- Job: one of a pair of plates that hold two pivot pins on the lifting frame of a 1.5 t pallet truck.
- Datum: lower pin centre. Upper pin: 400 mm straight above. Both pins are 20 mm.
- The frame's back plate has its front face 28.7 mm behind the pins. The fork's top is 15 mm below the datum and ends at that same face.
- A closing plate lies 540 mm above and reaches 3 mm ahead of the pins.
- Worst load on this plate: 17 kN forward at the lower pin, about 4 kN at the upper; 200,000 lifts.
- Each pin is secured by one M5 screw into its cross hole, at mid-thickness of either plate of the pair. The lower is reached from the front. The upper is fitted in the truck, where only the rear is open; there the back plate has a 10 mm hole for the screw and its head, level with the pin and in line with the mid-thickness of each plate.
- Room: 30 mm ahead of the pins; a rod end passes 23 mm below the lower pin.
- Needed: 1,200 a year.

The lower pin tries to tear this plate off the back plate, so the seam matters as much as the plate. I use 12.7 mm S355, plasma-cut, with both pin bores reamed in line once the frame is welded.

The front edge stands 22 mm from the pins, leaving 12 mm of steel ahead of each bore. Shear there is 17,000/(2 × 12 × 12.7) = 56 MPa, and bearing pressure about 75 MPa once the pin's cross hole is taken off. The lower edge is also 22 mm from the pin, which just clears the rod end.

Fillets alone would leave an unwelded root where the pull is greatest. So the rear edge is bevelled at 45° from both faces, down to a 1.5 mm root, up to 35 mm above the fork's top. It can be welded right through there.

The M5 hole runs in from the front edge at the lower pin and from the rear edge at the upper. The front edge slopes back above the upper pin to meet the closing plate.

CAD program (FreeCAD, mm):

```python
"""Frame rib. x runs to the rear, y up and z through the thickness; the lower pin's centre lies at x 445, y 220."""

import math
import FreeCAD as App
import Part
from FreeCAD import Vector

T6 = 6.35
T13 = 12.7
BODY_D = 415
FORK_TOP = 205
HEEL_Y = 480
BACK_Y = HEEL_Y - T6
FRAME_TOP = 760
BEVEL_Z, BEVEL_ANGLE, ROOT_FACE = (FORK_TOP - 10, FORK_TOP + 35), 45, 1.5  # where the rear edge is welded right through
CAP_Y = BODY_D + 27
PIN_D = 20
BOSS_R = 22
KEEPER_D = 5
LINK_UP = 400
LEVER_B = (445, 220)  # x, y: the lower pin
LINK_B = (LEVER_B[0], LEVER_B[1] + LINK_UP)


def holes(points, d, t):
    """Round holes through the thickness."""
    return [Part.makeCylinder(d / 2, t, Vector(x, y, 0)) for x, y in points]


def outline(points):
    """A polygon's face."""
    return Part.Face(Part.makePolygon(points + points[:1]))


def keeper_holes(t, *pivots):
    """Tapped holes from the front edge of the lug into its pins' bores."""
    return [Part.makeCylinder(KEEPER_D / 2, BOSS_R, Vector(y - BOSS_R, z, t / 2), Vector(1, 0, 0)) for y, z in pivots]


def weld_bevels(t):
    """Both faces of the rib are bevelled where its rear edge meets a fork's top."""
    (low, high), deep = BEVEL_Z, (t - ROOT_FACE) / 2
    wedges = []
    for face, root in ((0, deep), (t, t - deep)):
        wedge = outline([
            Vector(BACK_Y, low, face),
            Vector(BACK_Y, low, root),
            Vector(BACK_Y - deep / math.tan(math.radians(BEVEL_ANGLE)), low, face),
        ])
        wedges.append(wedge.extrude(Vector(0, high - low, 0)))
    return wedges


bevelled = True

front, low = LEVER_B[0] - BOSS_R, LEVER_B[1] - BOSS_R
rib = outline([
    Vector(front, low, 0),
    Vector(BACK_Y, low, 0),
    Vector(BACK_Y, FRAME_TOP, 0),
    Vector(CAP_Y, FRAME_TOP, 0),
    Vector(front, LINK_B[1] + BOSS_R, 0),
]).extrude(Vector(0, 0, T13))
corner = [e for e in rib.Edges if e.CenterOfMass.distanceToPoint(Vector(front, low, T13 / 2)) < 0.01]
rib = rib.makeFillet(15, corner)

cuts = holes([LEVER_B, LINK_B], PIN_D, T13)
if bevelled:
    cuts += weld_bevels(T13)
cuts += keeper_holes(T13, LEVER_B)
# this pin is fitted in the truck, and its screw from behind
cuts.append(Part.makeCylinder(KEEPER_D / 2, BACK_Y - LINK_B[0], Vector(LINK_B[0], LINK_B[1], T13 / 2), Vector(1, 0, 0)))
for tool in cuts:
    rib = rib.cut(tool)

result = rib.removeSplitter()
Part.show(result)
```
